A fire extinguisher rides upright on the outside of a tracked machine's rear wall, and this part carries its weight.

- Bottle: 160 mm diameter, flat base, 9.5 kg full. Its axis is 105 mm from the wall.
- A separate ring higher up keeps it from tipping; the bottle is lifted straight out.
- The wall is 10 mm steel plate, and the part is welded to it.
- Knocks from rough ground: five times the weight.
- People brush past it, so no sharp corners.
- Rain and mud.
- 4 a year.

Only weight comes down here, since the ring above stops the bottle tipping. A flat plate standing out from the wall is enough; a folded bracket would add a bend for nothing.

The load is 9.5 kg × 9.81 × 5 = 466 N, 105 mm from the wall: 49 N·m. With a foot 140 mm wide and 5 mm thick, the section modulus is 583 mm³ and the stress 84 MPa. S355 bears that easily, and 5 mm welds well to a thicker wall.

The outer end is an arc of 90 mm radius about the bottle's axis. It supports the whole rim of the base with 10 mm to spare and has no corner to catch a sleeve. Straight sides run from the arc to the foot. There is a 40 mm hole in the middle.

The plate is cut by laser, and as drawn its edges are square: too sharp for people who brush past. The arc and the straight sides must get a chamfer of 0.4 mm, above and below, in the program too. Four a year don't pay for tumbling, so they are dressed with a grinder before painting.

The part in build123d (millimetres):

```python
"""Extinguisher shelf. The origin is on the bottle's axis, at the plate's underside; Z is up, and the wall's outer face is at X = 105.
REAR (the wall's face) and EXTINGUISHER (the bottle's axis) are places on the whole machine; only their distance in X counts here."""

from math import asin, atan2, cos, degrees, dist, radians, sin
from build123d import *

def polar(p, length, angle):
    return p[0] + length * cos(radians(angle)), p[1] + length * sin(radians(angle))


def heading(p, q):
    return degrees(atan2(q[1] - p[1], q[0] - p[0]))


def tangent(a, b):
    """The straight from corner a to corner b. A corner is (x, y), or (x, y, r) for an arc about that centre; r < 0 turns right."""
    ra, rb = (*a, 0)[2], (*b, 0)[2]
    side = heading(a, b) - degrees(asin((rb - ra) / dist(a[:2], b[:2]))) - 90
    return polar(a, ra, side), polar(b, rb, side)


REAR = -930
EXTINGUISHER = (-1035, -905)
EXTINGUISHER_D = 160
STRIP_T = 5


def outline(*corners):
    """A face within straights and tangent arcs, anticlockwise round the corners."""
    ahead = corners[1:] + corners[:1]
    runs = [tangent(a, b) for a, b in zip(corners, ahead)]
    with BuildSketch() as face:
        with BuildLine():
            for corner, (start, end), (onward, _) in zip(ahead, runs, runs[1:] + runs[:1]):
                Line(start, end)
                if len(corner) > 2:
                    TangentArc(end, onward, tangent=Vector(end) - Vector(start))
        make_face()
    return face.sketch


def holes(d, points):
    """Round holes in the sketch at hand."""
    with Locations(*points):
        Circle(d / 2, mode=Mode.SUBTRACT)


bore = 40

with BuildPart() as part:
    with BuildSketch():
        add(outline((REAR - EXTINGUISHER[0], 70), (0, 0, EXTINGUISHER_D / 2 + 10), (REAR - EXTINGUISHER[0], -70)))
        holes(bore, [(0, 0)])
    extrude(amount=STRIP_T)

result = part.part
```
